- Four of these are the sling points of a sewer crawler that weighs at most 25 kg.
- It lies against the flat underside of a side rail. Datum: the rail's outer edge.
- Two M3 threads in the rail, 6 mm inside that edge and 12 mm apart, go up through its 8 mm.
- The sling's hook or cord needs a 12 mm hole, centred 12 mm outside the edge.
- Load: two points may carry everything, with a jerk of twice the weight, so 250 N upward on each.
- Slings are textile and must not be cut.
- Sewage, grit and wash-down.
- 240 a year.

The sling pulls upward outside the rail, so the lug levers on the rail's edge and its inner end pulls down on the screws. Hook or cord bears on the ring's outer limb, whose middle is 12 + (6 + 13) / 2 = 21.5 mm outside the edge: 250 N x 21.5 / 6 = 896 N, or 448 N on each M3 screw. That is light duty for them.

A flat plate is enough, cut by laser from 5 mm stainless steel 316, which stands sewage without a coating. At the rail's edge it is 22 mm wide and sees 250 N x 21.5 mm = 5375 N mm, about 62 MPa.

The eye is a ring of 13 mm outside radius round the 12 mm hole. It runs into the foot with 4 mm fillets. A 1.2 mm chamfer on both faces, inside the hole as well as outside, takes away the edges that would cut a sling. The two 3.4 mm screw holes are drilled in a jig afterwards.

The part in FreeCAD (millimetres):

```python
"""Lug. The origin is the eye's centre, on the face that lies against the rail; x points outward and z down, so the rail's outer edge is at x = -12.
LUG_X and LUG_SCREW_X are counted from the crawler's middle."""

import math

import FreeCAD as App
import Part
from FreeCAD import Vector

SIDES = (1, -1)  # the two screws, along the rail
CLEARANCE = {2: 2.4, 2.5: 2.9, 3: 3.4, 4: 4.5, 5: 5.5, 6: 6.6}  # ISO 273 medium
LUG_X = 97
LUG_R = 13
LUG_EYE_D = 12
LUG_T = 5
LUG_EDGE = 1.2
LUG_SCREW_X = 79
LUG_SCREW_Y = 6

LUG_HOLES = [Vector(LUG_SCREW_X - LUG_X, k * LUG_SCREW_Y, 0) for k in SIDES]


def make_lug():
    root = LUG_SCREW_X - LUG_X - 6
    half = LUG_R - 2
    corner = 2
    neck = 4

    # The neck's arc touches the straight side and the round of the eye.
    neck_y = half + neck
    neck_x = -math.sqrt((LUG_R + neck) ** 2 - neck_y**2)
    touch_x = neck_x * LUG_R / (LUG_R + neck)
    touch_y = neck_y * LUG_R / (LUG_R + neck)
    middle = (math.atan2(-neck_y, -neck_x) - math.pi / 2) / 2
    bend = corner * (1 - math.sqrt(0.5))

    eye = Part.Arc(Vector(touch_x, -touch_y, 0), Vector(LUG_R, 0, 0), Vector(touch_x, touch_y, 0)).toShape()
    end = Part.LineSegment(Vector(root, half - corner, 0), Vector(root, corner - half, 0)).toShape()
    flanks = []
    for k in SIDES:
        neck_start = Vector(neck_x, k * half, 0)
        neck_middle = Vector(neck_x + neck * math.cos(middle), k * (neck_y + neck * math.sin(middle)), 0)
        corner_end = Vector(root + corner, k * half, 0)
        corner_middle = Vector(root + bend, k * (half - bend), 0)
        flanks.append([
            Part.Arc(Vector(touch_x, k * touch_y, 0), neck_middle, neck_start).toShape(),
            Part.LineSegment(neck_start, corner_end).toShape(),
            Part.Arc(corner_end, corner_middle, Vector(root, k * (half - corner), 0)).toShape(),
        ])
    flat = Part.Face(Part.Wire([eye, *flanks[0], end, *reversed(flanks[1])]))

    lug = flat.extrude(Vector(0, 0, LUG_T))
    lug = lug.cut(Part.makeCylinder(LUG_EYE_D / 2, LUG_T + 2, Vector(0, 0, -1)))
    lug = lug.makeChamfer(LUG_EDGE, [e for e in lug.Edges if e.BoundBox.ZLength < 0.01])
    for place in LUG_HOLES:
        lug = lug.cut(Part.makeCylinder(CLEARANCE[3] / 2, LUG_T + 2, place - Vector(0, 0, 1)))
    return lug


result = make_lug()
Part.show(result)
```
